- This is the visible top edge of a robot's moving bumper. It also carries the obstacle sensors.
- All sizes are from the robot's centre and the floor, nose toward -y.
- Below: the bumper's top at z = 66, outer radius 164.6. A tongue stands on it, 1.5 high, with its outer face at radius 163.55.
- Inside: the fixed top shell, radius 151.6 near its top. The rim moves 3 mm toward it.
- Behind: the shell's shoulders at y = 17; each end can swing back 3.9 mm.
- Hung from it: a curved circuit board, upper face at z = 63, with four 2.5 holes at radius 157.8, bearings ±14 and ±42 degrees from the nose.
- Nothing may stand above z = 80.
- It is seen from above and meets furniture edges with up to 0.09 J.
- 30,000 a year.

The rim is seen, so it is moulded in ABS with its show face in the cavity, then painted. The section is a hooked shell 2.4 mm thick: up the outside from z = 66, round an 8 mm radius, and inward at z = 79 to radius 155. That leaves about 3.4 mm to the shell, enough for the 3 mm of travel.

At the foot the wall steps down to a 0.95 mm skirt, which laps outside the bumper's tongue with 0.07 mm for adhesive. The outside therefore runs on flush, and the lap is masked during painting so that the glue holds on bare plastic.

Four 5 mm bosses reach down from the roof to z = 63 and hold the sensor board with thread-forming screws. Their pilot holes run on into the roof, to z = 77, which leaves 1.9 mm of it over them. Holes that stopped at z = 74.5, about 2 mm short of the roof's underside, would leave 4.4 mm of solid plastic behind the seen face, which would sink and show through the paint. The ends are cut back at y = 12 to 13, clear of the shoulders when the bumper swings. The core rises into the hollow as a dome, so no slide is needed.

The model, in CadQuery:

```python
"""Bumper rim."""

from math import cos, radians, sin, tan
import cadquery as cq


def polar(r, angle, centre=(0, 0)):
    return centre[0] + r * cos(radians(angle)), centre[1] + r * sin(radians(angle))


def bearing(r, angle):
    return polar(r, angle - 90)


def pairs(*places):
    return [(side * x, y) for x, y in places for side in SIDES]


SIDES = (1, -1)
WALL = 2.4
FINE, SHUT_OFF = 0.6, 3
S_PILOT = 1.75
S_BOSS = 4.8
BODY_R, HEIGHT = 165, 80
STEP_Y = 17
SEAM = 48
BUMPER_Z = 21
BUMPER_TOP = 66
BUMPER_GAP = 4.2  # a knock on one side takes that end back by 3.9
BUMPER_END = STEP_Y - BUMPER_GAP + (SEAM - BUMPER_Z) * tan(radians(FINE))
BUMPER_LEAN = 0.55
RIM_R, RIM_TOP, RIM_ROUND, LAP = 155, 79, 8, 1.5
EYE_Z = 63
EYE_SCREWS = pairs(bearing(157.8, 14), bearing(157.8, 42))


def figure(points):
    """A polygon; a third number rounds that corner."""
    corners = [p[:2] for p in points]
    sketch = cq.Sketch().polygon([*corners, corners[0]])
    for x, y, r in (p for p in points if len(p) == 3):
        sketch = sketch.vertices(cq.selectors.NearestToPointSelector((x, y, 0))).fillet(r).reset()
    return sketch


def behind_rim():
    z0, z1 = BUMPER_TOP - 9, HEIGHT + 1
    return (
        cq.Workplane("YZ")
        .polyline([
            (BUMPER_END, z0),
            (BUMPER_END - (z1 - z0) * tan(radians(SHUT_OFF)), z1),
            (BODY_R + 5, z1),
            (BODY_R + 5, z0),
        ])
        .close()
        .extrude(BODY_R + 5, both=True)
    )


def make_bumper_rim():
    outer = BODY_R - (BUMPER_TOP - BUMPER_Z) * tan(radians(BUMPER_LEAN))
    section = [(outer, BUMPER_TOP), (outer - 0.2, RIM_TOP, RIM_ROUND), (RIM_R, RIM_TOP, 0.8), (RIM_R, RIM_TOP - WALL), (outer - 0.2 - WALL, RIM_TOP - WALL, RIM_ROUND - WALL),
               (outer - WALL, BUMPER_TOP + LAP + 0.1), (outer - 0.95, BUMPER_TOP + LAP + 0.1), (outer - 0.95, BUMPER_TOP)]
    rim = cq.Workplane("YZ").placeSketch(figure(section)).revolve(360, (0, 0, 0), (0, 1, 0))
    bosses = (
        cq.Workplane("XY", origin=(0, 0, RIM_TOP - 1.2))
        .pushPoints(EYE_SCREWS)
        .circle((S_BOSS + 0.2) / 2)
        .extrude(EYE_Z - (RIM_TOP - 1.2), taper=FINE)
    )
    # into the roof, so that no solid lump sinks behind the seen face
    pilots = (
        cq.Workplane("XY", origin=(0, 0, EYE_Z))
        .pushPoints(EYE_SCREWS)
        .circle((S_PILOT + 0.08) / 2)
        .extrude(RIM_TOP - 2 - EYE_Z, taper=FINE)
    )
    return rim.cut(behind_rim()).union(bosses).cut(pilots)


result = make_bumper_rim()
```
